Design the end segment of a robotic thumb: the part that presses on things. Origin on its joint axis, x to the tip, y to the back, z across.

- Joint: a 2.5 mm pin, 20 mm long, fixed in this part, turns in a hub of 3.6 mm radius that is 7.6 mm wide over its flanges.
- Two couplers, 1 mm thick, inner faces at z = ±7.5, pull on a 2.5 mm pin that turns in this part at (-1.1, -8). Their eyes have a radius of 2.9 mm.
- A return spring, 4 mm across, comes from behind along the middle and hooks at (-5.8, 8.2) on a 2 mm post driven in from one flank; 11 N.
- An oval rubber pad, 20 × 13 mm, is bonded at (18, -6.9) on a face rising 11° towards the tip. It takes 15 N.
- The thumb's shell ends at x = -10.3 behind the back. The segment bends 58°: from the position drawn, 54° towards the palm and 4° back.
- Length from joint to tip: 35 mm at most.
- 100 a year.

The joint, couplers and spring all enter from behind, so the segment is a thimble: a solid domed outside, 31 mm long from the joint, hollowed from its open rear. Loads are low, and 6061 mills well.

A slot 7.7 mm wide takes the hub with 0.05 mm on each side. The same width runs on as a bore to x = 23.5, which removes weight and still leaves at least 1.2 mm under the pad. The joint pin is pressed into 2.49 mm holes in both flanks.

Outside z = ±7.4 the skirt is cut away round the lower pin, so the couplers lie beside it and within the segment's width. Their eyes reach down to y = -10.9, just below its palm side. A 4.4 mm wide channel under the back lets the spring through.

The spring post's hole starts on a sloping flank, where a 2 mm drill would wander. A 3 mm spot face gives it a square start. The pad's seat is one flat that runs out at the tip, so a cutter can leave freely. Towards the tip the segment is squarer, with a fullness (the last figure) of 3.2 in the last two of `DISTAL_ROWS`, so that the flat carries the whole pad: at x = 21 it is 13 mm wide under 12.4 mm of rubber. In a rounder tip, with 2.7 and 2.4, it is only 11 mm wide there, and the rubber overhangs by 0.7 mm on each side and can peel.

The part in CadQuery (millimetres):

```python
"""Thumb distal."""

import math
import cadquery as cq


def polar(radius, angle, about=(0, 0)):
    return about[0] + radius * math.cos(math.radians(angle)), about[1] + radius * math.sin(math.radians(angle))


def heading(a, b):
    return math.degrees(math.atan2(b[1] - a[1], b[0] - a[0]))


PIN = 2
THUMB_PIN = 2.5
RUN = 0.02  # a hole that turns on a pin is reamed so much larger
PRESS = 0.01  # and one that grips a pin so much smaller; the pin's own oversize adds to the grip
BUSH_FLANGE = 0.4
SIDE_GAP = BUSH_FLANGE + 0.05
THRUST_D = 8
CRADLE_HALF = 3.4
PAD_RUNOUT = 4.1
THUMB_LINK_T = 1.2
THUMB_GAP = 0.1
FORK_Z = THRUST_D / 2 + THUMB_GAP
FORK_LEAF = 1
FORK_GAP = 0.05
FORK_SLOT = (FORK_Z + FORK_LEAF, FORK_Z + FORK_LEAF + THUMB_LINK_T + 2 * FORK_GAP)
HORN_Z = FORK_SLOT[1] + FORK_LEAF
DISTAL_HOOK = (-5.8, 8.2)
SPRING_WAY_HALF = 2.2
DISTAL_WAY_Y = 10.8
DISTAL_L, DISTAL_HEEL_X = 31, -9.2
DISTAL_ROWS = ((-10, -10.5, 13, 9.9, 3), (-2, -10.5, 11.6, 9.9, 3), (7, -10.4, 10.1, 9.7, 2.9), (15, -9, 9, 9.3, 3.2), (23, -7, 7.9, 8.4, 3.2))  # x, palm side, back, half width, fullness; squarer under the pad, so that its flat is wide enough
DISTAL_PIN = (-1.1, -8)
DISTAL_SKIRT = ((-1.1, -8, 3.3), (-2, 2.5, -7.2))
DISTAL_HOLLOW = (-3.9, 9.3, HORN_Z + 0.2, 4)  # its floor, top, half width, corner
DISTAL_SLOT_X, DISTAL_SLOT_TOP, DISTAL_BORE_X, DISTAL_BORE_Y = 4.2, 7.8, 23.5, (-4.6, 6.5)
POST_SPOT_D, POST_SPOT_Z = 3, 8.2  # the spring post's hole starts on a spot face in the sloping flank
THUMB_PAD_AT, THUMB_PAD_SLOPE, THUMB_PAD = (18, -6.9), 11, (20, 13, 2)


def belt(*wheels):
    """The outline of a belt laid anticlockwise round circles (x, y, r); a negative r is a hollow, and 0 a sharp corner."""
    runs = []
    for a, b in zip(wheels, wheels[1:] + wheels[:1]):
        along = heading(a, b) + math.degrees(math.asin((a[2] - b[2]) / math.dist(a[:2], b[:2])))
        runs.append((polar(a[2], along - 90, a), polar(b[2], along - 90, b)))
    outline = cq.Workplane("XY").moveTo(*runs[0][0])
    for (start, end), following in zip(runs, runs[1:] + runs[:1]):
        outline = outline.lineTo(*end)
        if math.dist(end, following[0]) > 1e-6:
            outline = outline.tangentArcPoint(following[0], relative=False)
    return outline.close()


def block(x, y, z):
    """A box over the spans x, y and z."""
    return cq.Workplane("XY", origin=(x[0], y[0], z[0])).box(x[1] - x[0], y[1] - y[0], z[1] - z[0], centered=False)


def both(half):
    return -half, half


def even(rows, count):
    """Rows at even steps, on curves that pass through the given ones and never overshoot them."""
    steps = [math.hypot(b[0] - a[0], max(abs(v - u) for u, v in zip(a[1:4], b[1:4]))) for a, b in zip(rows, rows[1:])]
    rates = [[(v - u) / step for u, v in zip(a, b)] for a, b, step in zip(rows, rows[1:], steps)]
    slopes = [rates[0], *([2 * p * q / (p + q) if p * q > 0 else 0 for p, q in zip(a, b)] for a, b in zip(rates, rates[1:])), rates[-1]]
    spaced = []
    for i in range(count):
        run, k = i * sum(steps) / (count - 1), 0
        while k < len(steps) - 1 and run > steps[k]:
            run, k = run - steps[k], k + 1
        t, step = run / steps[k], steps[k]
        spaced.append([(1 + 2 * t) * (1 - t) ** 2 * a + t * (1 - t) ** 2 * step * p + t * t * (3 - 2 * t) * b + t * t * (t - 1) * step * q for a, b, p, q in zip(rows[k], rows[k + 1], slopes[k], slopes[k + 1])])
    return spaced


def lofted(sections):
    """A smooth solid through closed curves, each given by its points."""
    wires = []
    for points in sections:
        curve = cq.Edge.makeSpline([cq.Vector(*p) for p in points], periodic=True, parameters=list(range(len(points) + 1)))
        wires.append(cq.Wire.assembleEdges([curve]))
    return cq.Solid.makeLoft(wires)


def oval(x, low, high, half, fullness, count=24):
    """Points round a section across x, from the palm side. Fullness 2 is an ellipse, 3 nearly a rounded box."""
    turns = [polar(1, 180 + 360 * k / count) for k in range(count)]
    reach = [(abs(c) ** fullness + abs(s) ** fullness) ** (-1 / fullness) for c, s in turns]
    return [(x, (low + high) / 2 + r * c * (high - low) / 2, r * s * half) for r, (c, s) in zip(reach, turns)]


def tip_skin(rows, length):
    """A tapering tip through its rows, closed by a dome."""
    x, low, high, half, fullness = rows[-1]
    middle, dome = (low + high) / 2, []
    for angle in (20, 38, 54, 68, 80):
        shrink, ahead = polar(1, angle)
        dome.append((x + (length - x) * ahead, middle + (low - middle) * shrink, middle + (high - middle) * shrink, half * shrink, 2 + (fullness - 2) * shrink))
    return lofted([oval(*row) for row in even([*rows, *dome], 20)])


def pad_seat(at, slope, pad):
    """What is cut from a tip to seat its pad."""
    seat = block((0.5 - pad[0] / 2 - PAD_RUNOUT, pad[0]), (-10, 0), both(12)).edges("|Z").fillet(PAD_RUNOUT)
    return seat.rotate((0, 0, 0), (0, 0, 1), slope).translate((*at, 0))


skin = tip_skin(DISTAL_ROWS, DISTAL_L)
floor, top, half, corner = DISTAL_HOLLOW

# the skirt, cut away over each coupler
skirt = (
    belt((-15, -15, 0), (DISTAL_PIN[0] + 3.5, -15, 0), *DISTAL_SKIRT, (-9.6, 5, 0), (-15, 5, 0))
    .extrude(12 - HORN_Z)
    .translate((0, 0, HORN_Z))
)

distal = (
    cq.Workplane(obj=skin)
    .cut(block((-15, DISTAL_HEEL_X), both(15), both(12)))
    .cut(pad_seat(THUMB_PAD_AT, THUMB_PAD_SLOPE, THUMB_PAD))
    .cut(skirt)
    .cut(skirt.mirror("XY"))
)

# the hollow, the slot, the bore and the spring's way, all from the heel
distal = (
    distal
    .cut(block((-15, floor), (-20, top), both(half)).edges("|X").fillet(corner))
    .cut(block((-15, DISTAL_SLOT_X), (-20, DISTAL_SLOT_TOP), both(CRADLE_HALF + SIDE_GAP)).edges("|X").fillet(3))
    .cut(block((-15, DISTAL_BORE_X), DISTAL_BORE_Y, both(CRADLE_HALF + SIDE_GAP)).edges("|X").fillet(3))
    .cut(block((-15, floor), (0, DISTAL_WAY_Y), both(SPRING_WAY_HALF)).edges("|X").fillet(1.6))
)

# the spring post's spot face and hole, then the two pin holes
post = cq.Workplane("XY", origin=(*DISTAL_HOOK, POST_SPOT_Z))
distal = (
    distal
    .cut(post.circle(POST_SPOT_D / 2).extrude(12 - POST_SPOT_Z))
    .cut(post.circle(PIN / 2).extrude(-5.3))
    .cut(cq.Workplane("XY").circle((THUMB_PIN - PRESS) / 2).extrude(DISTAL_ROWS[0][3] + 0.1, both=True))
    .cut(cq.Workplane("XY").moveTo(*DISTAL_PIN).circle((THUMB_PIN + RUN) / 2).extrude(HORN_Z, both=True))
)

result = distal
```
